On the crankshaft of a walking bird, this part works the link that lifts the wings.

- Shaft: 3 mm with one flat, 1.25 mm from the axis.
- The link is 0.5 mm thick, its large eye bored to suit, and must be moved 1.6 mm in all, once a turn.
- Seen from the bird's right with the flat facing up, the link must be at the end of its pull: the throw points 59° below forward.
- Distances from the middle plane, toward the bird's left: frame plate's inner face 6.0 mm; link from 4.75 to 5.25 mm. The link must not wander toward the middle.
- The shaft's flat begins at 3.95 mm. Inside the link there is room up to 5 mm from the shaft's axis.
- Link load up to 3.2 N, when both wings are held; about 2 turns a second.
- Goes on by hand, with no timing by eye. 20,000 a year.

A round journal with an off-centre D-hole at a set angle would need several settings on a lathe. A die gives all of it at once, so I cast it in zinc.

- **Throw:** 0.8 mm, half of the link's 1.6 mm.
- **Journal:** 6 mm across. On the thin side this leaves 3 − 0.8 − 1.53 = 0.67 mm of wall round the hole. It is 1.2 mm long, from 4.65 to 5.85 mm, so it clears the plate by 0.15 mm.
- **Flange:** 7 mm across and 0.7 mm thick, on the inner side. It keeps the link from moving toward the middle, with 0.1 mm play.
- **Hole:** 3.06 mm, its flat 1.28 mm from the shaft's axis. The flat's normal stands 149° from the throw, so the piece fits at one angle only.

The torque on the flat is 3.2 × 0.8 = 2.6 N mm. A small chamfer on the journal's end helps the link on.

The part in CadQuery (millimetres):

```python
"""Wing eccentric. Z is the journal's axis and points to the bird's left; X points along the throw, so the shaft's hole lies toward -X.
Z = 0 is the flange's face toward the link, 4.65 mm from the middle plane."""

import math
import cadquery as cq

FLOAT = 0.1  # running play
END_FLOAT = 0.15  # between the journal's end and the frame plate
LEAD = 0.3
INSIDE = 6
SHOULDER = INSIDE - END_FLOAT
CRANK = (3, 22)
STIRRUP = (-14.5, 39.5)
CRANK_D = 3
CRANK_FLAT = 1.25
FLANGE = 0.7
PEG_PLAY = 0.06
WING_THROW, WING_ECCENTRIC_D, WING_ECCENTRIC_FLANGE = 0.8, 6, 7
LINK = 0.5
LINK_PIN = (STIRRUP[0] + 8, STIRRUP[1] - 1.9)
LINK_WAY = math.degrees(math.atan2(LINK_PIN[1] - CRANK[1], LINK_PIN[0] - CRANK[0]))
STIRRUP_SHEET = 0.5
LINK_Y = SHOULDER - STIRRUP_SHEET - FLOAT

WING_ECCENTRIC_Y = LINK_Y - LINK - FLOAT
diameter = WING_ECCENTRIC_D
length = SHOULDER - WING_ECCENTRIC_Y
flange = WING_ECCENTRIC_FLANGE
throw = WING_THROW
bore = CRANK_D
flat = CRANK_FLAT
flat_way = LINK_WAY + 90

journal = cq.Workplane("XY").circle(diameter / 2).extrude(length).faces(">Z").edges().chamfer(LEAD / 2)
body = cq.Workplane("XY").circle(flange / 2).extrude(-FLANGE).union(journal)

# The shaft's hole, with its flat
hole_radius = (bore + PEG_PLAY) / 2
hole_flat = flat + PEG_PLAY / 2
half_chord = math.sqrt(hole_radius**2 - hole_flat**2)
hole = (
    cq.Workplane("XY", origin=(-throw, 0, -FLANGE))
    .transformed(rotate=(0, 0, flat_way))
    .moveTo(hole_flat, -half_chord)
    .threePointArc((-hole_radius, 0), (hole_flat, half_chord))
    .close()
    .extrude(length + FLANGE)
)

result = body.cut(hole)
```
